Design the sheet for the armature core of a two-pole, 24 V brushed motor running at 3200 rpm. The core is 40 mm long, and 2,400,000 sheets are needed a year.

From the shaft's axis:
- Shaft: 12 mm, of magnetic steel, and the core must grip it.
- Magnets: two arcs of 120°, 45.2 mm bore, giving 0.72 mWb a pole.
- Commutator: ten bars, so ten coils.
- Winding: 27 turns a coil of 0.6 mm enamelled wire, two coil sides in each slot, wound in place from outside and then varnished. Each slot also gets a 0.25 mm paper liner.
- The winding must not be thrown out by the rotation.

The field in the core alternates at 3200 / 60 = 53 Hz. At that rate ordinary 0.5 mm M400-50A keeps the losses modest, and 80 sheets make the 40 mm. At this volume a progressive die punches bore and slots and blanks the rim.

The sheet is 44 mm round, which leaves a 0.6 mm air gap. Ten slots match the ten coils. The teeth have parallel sides, 4.2 mm apart. About 3.3 of them face each magnet, so they carry 0.72 mWb / (3.3 x 4.2 x 40 mm²) = 1.3 T, short of saturation. The ring behind the slots is tighter, with 4.5 mm on each side of the shaft. Alone it would carry 0.72 mWb / (2 x 4.5 x 40 mm²) = 2.0 T, which is past saturation. So the core relies on the steel shaft: at 1.7 T the ring passes 0.61 mWb, and the shaft takes the other 0.11 mWb at some 0.2 T.

Each slot has some 47 mm² for 54 wires with 15 mm² of copper, a fill of about a third, which a winding machine can reach. The mouth is 2.4 mm wide: the wire enters easily, and the tooth tips hold the coil in on both sides of it. The mouth is four wires wide, so the wires in front of it are held only by the varnish, which must bond them to the rest. The bore is 11.95 mm, for a press fit.

CAD program (FreeCAD, mm):

```python
"""Armature lamination."""

import math
import FreeCAD as App
import Part
from FreeCAD import Vector

SHAFT_D = 12
ARMATURE_PRESS = 0.05
LAMINATION_T = 0.5
ARMATURE_D = 44
SLOTS = 10
TOOTH_W, SLOT_ROOT, SLOT_SHOULDER, SLOT_NECK, SLOT_MOUTH, SLOT_CORNER = 4.2, 10.5, 19.4, 20.6, 2.4, 0.5


def tan(degrees):
    return math.tan(math.radians(degrees))


def slot_points():
    """One armature slot about +x, open past the rim."""
    def side(x):
        return x * tan(180 / SLOTS) - TOOTH_W / 2 / math.cos(math.pi / SLOTS)

    upper = [(SLOT_ROOT, side(SLOT_ROOT)), (SLOT_SHOULDER, side(SLOT_SHOULDER)), (SLOT_NECK, SLOT_MOUTH / 2), (ARMATURE_D / 2 + 1, SLOT_MOUTH / 2)]
    return [*[(x, -y) for x, y in upper], *upper[::-1]]


points = [Vector(x, y, 0) for x, y in slot_points()]
slot = Part.Face(Part.makePolygon(points + points[:1])).extrude(Vector(0, 0, LAMINATION_T))
slot = slot.makeFillet(SLOT_CORNER, [e for e in slot.Edges if e.BoundBox.ZLength > LAMINATION_T / 2])

lamination = Part.makeCylinder(ARMATURE_D / 2, LAMINATION_T)
lamination = lamination.cut(Part.makeCylinder((SHAFT_D - ARMATURE_PRESS) / 2, LAMINATION_T))
for i in range(SLOTS):
    lamination = lamination.cut(slot.rotated(Vector(0, 0, 0), Vector(0, 0, 1), i * 360 / SLOTS))

result = lamination
Part.show(result)
```
